- The plate that joins a lift's guide blocks, screw nut, safety bolt and load-carrying arms.
- Datum: plate centre; depth measured ahead from the blocks' faces.
- Four blocks, 86 mm wide, at ±147 across, ±160 high; four M10 each on a 60 mm square.
- A 50 mm screw runs vertically, its axis 9 mm behind the blocks' faces.
- The nut's bracket enters with a boss 114 wide × 80 high, centred at mid-height, and pushes up; M12 at ±84, ±22, dowels at ±84, 0, reamed through plate and bracket at once when the nut runs on the screw's line. A flag below it reaches forward, down to -107.
- A safety bolt's guide and solenoid share an axis at -62, +160, each with a 48 mm spigot.
- Arms behind the plate take five M12 each at ±209.5, from -190 to +130.
- A switch bracket and a control box also attach in front, and two thin cables pass through from behind.
- Fixed cover: inside walls at ±229, front 79 mm ahead.
- Loads: 14.4 kN lift, 60 kN at the drive's peak, 7 kNm tipping forward, 40 kN at the safety bolt in an arrest.
- 100 a year.

Seven kNm must pass from the arms into the blocks without twisting the guides, so this is one thick plate and not a weldment. It is S355, 40 mm ground to 39.5, and 448 × 460 mm, which leaves 5 mm to the cover on each side.

The blocks' seats, the screw's channel, the window and the safety bolt's bore are cut in one set-up, since their positions depend on each other. The seats are 2 mm deep and 88 mm wide. The near blocks lie against a shoulder, and the far ones have 1 mm each side to find their own line.

The screw stands partly inside the plate, in a channel 63 mm wide and 20 mm deep that clears it by 2 mm in front. This keeps the carriage close to the column. The window is 136 × 160 mm: its top edge takes the nut's push, and its lower part lets the flag through. One 48 mm bore goes right through, so guide and solenoid share a centre.

CAD program (FreeCAD, mm):

```python
"""Slide plate. x is across, y up and z ahead; z = 0 is the plate's back, 2 behind the blocks' faces."""

import FreeCAD as App
import Part
from FreeCAD import Vector

PITCH = {4: 0.7, 5: 0.8, 6: 1.0, 8: 1.25, 10: 1.5, 12: 1.75, 16: 2.0, 20: 2.5}  # ISO 261 coarse
CLEARANCE = {4: 4.5, 5: 5.5, 6: 6.6, 8: 9.0, 10: 11.0, 12: 13.5, 16: 17.5}  # ISO 273 medium
LEAD_IN = 0.5


def drilled(d, at):
    return d, at, None, None


def clear(thread, at):
    return drilled(CLEARANCE[thread], at)


def reamed(d, at, depth=None):
    return d, at, depth, None


def tapped(thread, at, depth=None, pitch=None):
    return thread, at, depth, pitch or PITCH[thread]


def grid(xs, ys):
    return [(x, y) for x in xs for y in ys]


def both(size, centre=0):
    return [centre - size, centre + size]


def row(count, pitch, centre=0):
    return [centre + (k - (count - 1) / 2) * pitch for k in range(count)]


def shifted(points, dx, dy=0):
    return [(x + dx, y + dy) for x, y in points]


AXIS_Z = 590
LINE_HOLE = 24
PAD_T = 20
RAIL_Y = 147
RAIL_GROOVE_DEPTH = 3
RAIL_X = PAD_T - RAIL_GROOVE_DEPTH
BLOCK_WIDTH = 86
BLOCK_HEIGHT = 70
BLOCK_HOLES, BLOCKS = grid(both(30), both(30)), grid(both(RAIL_Y), both(160))
SLIDE_WIDTH, SLIDE_HEIGHT, SLIDE_T, SEAT_WIDTH, SEAT_DEPTH = 448, 460, 39.5, 88, 2  # 40 mm plate, ground on both faces
SEAT_Y = [-RAIL_Y + (SEAT_WIDTH - BLOCK_WIDTH) / 2, RAIL_Y]  # the near blocks lie against a shoulder
SLIDE_X = RAIL_X + BLOCK_HEIGHT - SEAT_DEPTH
SLIDE_SCREWS = [point for y, z in BLOCKS for point in shifted(BLOCK_HOLES, y, z)]
SCREW_X = 78
SCREW_D = 50
SCREW_WAY, SCREW_WAY_DEPTH = 63, SCREW_X + SCREW_D / 2 + 2 - SLIDE_X  # the screw runs in a channel in the slide plate's back
NUT_FLANGE_T = 16
SAFETY_NUT_LENGTH = 50
SAFETY_GAP = 1
SAFETY_TOP = -NUT_FLANGE_T - SAFETY_GAP
FLAG_GAP = 1.5
SENSOR_IN = 33
BRACKET_HEIGHT = 80
BRACKET_Z, BRACKET_SCREW_Y, BRACKET_SCREW_Z = AXIS_Z - BRACKET_HEIGHT / 2, both(84), both(22)
BRACKET_SCREWS = grid(BRACKET_SCREW_Y, BRACKET_SCREW_Z)
BRACKET_DOWELS = grid(BRACKET_SCREW_Y, [0])
NUT_SWITCH_Z = BRACKET_Z + SAFETY_TOP - SAFETY_NUT_LENGTH - FLAG_GAP - SENSOR_IN
SWITCH_BRACKET, SWITCH_BRACKET_SCREWS = (50, 20, 25), grid(both(16), [0])
SWITCH_BRACKET_Z = NUT_SWITCH_Z + SWITCH_BRACKET[1] / 2
NUT_WINDOW, NUT_WINDOW_CORNER = (136, 160), 9
NUT_WINDOW_Z = (BRACKET_HEIGHT - NUT_WINDOW[1]) / 2
CHEEK_T = 25
CHEEK_Z = 560
RETURN_Y = 197
CHEEK_SCREW_Z = row(5, 80)
RETURN_SCREWS = shifted(grid(both(RETURN_Y + CHEEK_T / 2), CHEEK_SCREW_Z), 0, CHEEK_Z - AXIS_Z)
DOWEL_D = 12
ARREST_Y = -62
ARREST_Z = AXIS_Z + 160
GUIDE_SPIGOT = 48
GUIDE_SCREWS = grid(both(13), both(38))
SOLENOID_SCREWS = grid(both(34), [0])
ARREST_AT, ARREST_LINE_AT, HOLD_UP_AT = (ARREST_Y, ARREST_Z - AXIS_Z), (ARREST_Y, 74), (62, 145)  # on the slide plate
HOLD_UP_SCREWS = [(-27, 42), (27, -42)]
SLIDE_DOWEL_HOLES = [reamed(DOWEL_D, BRACKET_DOWELS)]
SLIDE_HOLES = [clear(10, SLIDE_SCREWS), clear(12, BRACKET_SCREWS + RETURN_SCREWS + shifted(GUIDE_SCREWS, *ARREST_AT)), drilled(LINE_HOLE, [ARREST_LINE_AT])]
SLIDE_FRONT_HOLES = [tapped(6, shifted(SOLENOID_SCREWS, *ARREST_AT) + shifted(SWITCH_BRACKET_SCREWS, 0, SWITCH_BRACKET_Z - AXIS_Z), 12), tapped(5, shifted(HOLD_UP_SCREWS, *HOLD_UP_AT), 10)]


def block(width, height, thickness, x=0, y=0):
    """A box centred on x and y, standing on z = 0."""
    return Part.makeBox(width, height, thickness, Vector(x - width / 2, y - height / 2, 0))


def rounded(width, height, thickness, radius, x=0, y=0):
    """A block with its upright edges rounded."""
    box = block(width, height, thickness, x, y)
    return box.makeFillet(radius, [e for e in box.Edges if e.BoundBox.ZLength > thickness / 2])


def bore(shape, table, top, through):
    """Cuts a table's holes down from a face. A blind thread's core runs three pitches on."""
    for d, at, depth, pitch in table:
        length = depth or through
        shape = shape.cut([Part.makeCylinder(d / 2, length, Vector(x, y, top - length)) for x, y in at])
        if depth and pitch:
            length = depth + 3 * pitch
            shape = shape.cut([Part.makeCylinder((d - pitch) / 2, length, Vector(x, y, top - length)) for x, y in at])
    return shape


def recess(shape, diameter, depth, at, lead_in=LEAD_IN):
    """A round seat in the plate's back, with its lead-in."""
    base = Vector(*at, 0)
    shape = shape.cut(Part.makeCylinder(diameter / 2, depth, base))
    return shape.cut(Part.makeCone(diameter / 2 + lead_in, diameter / 2, lead_in, base))


plate = rounded(SLIDE_WIDTH, SLIDE_HEIGHT, SLIDE_T, 5)
plate = plate.cut(rounded(*NUT_WINDOW, SLIDE_T, NUT_WINDOW_CORNER, y=NUT_WINDOW_Z))
for y in SEAT_Y:
    plate = plate.cut(block(SEAT_WIDTH, SLIDE_HEIGHT, SEAT_DEPTH, x=y))
plate = plate.cut(block(SCREW_WAY, SLIDE_HEIGHT, SCREW_WAY_DEPTH))
plate = recess(plate, GUIDE_SPIGOT, SLIDE_T, ARREST_AT)  # H8
plate = bore(plate, SLIDE_HOLES + SLIDE_FRONT_HOLES + SLIDE_DOWEL_HOLES, SLIDE_T, SLIDE_T)

result = plate.removeSplitter()
Part.show(result)
```
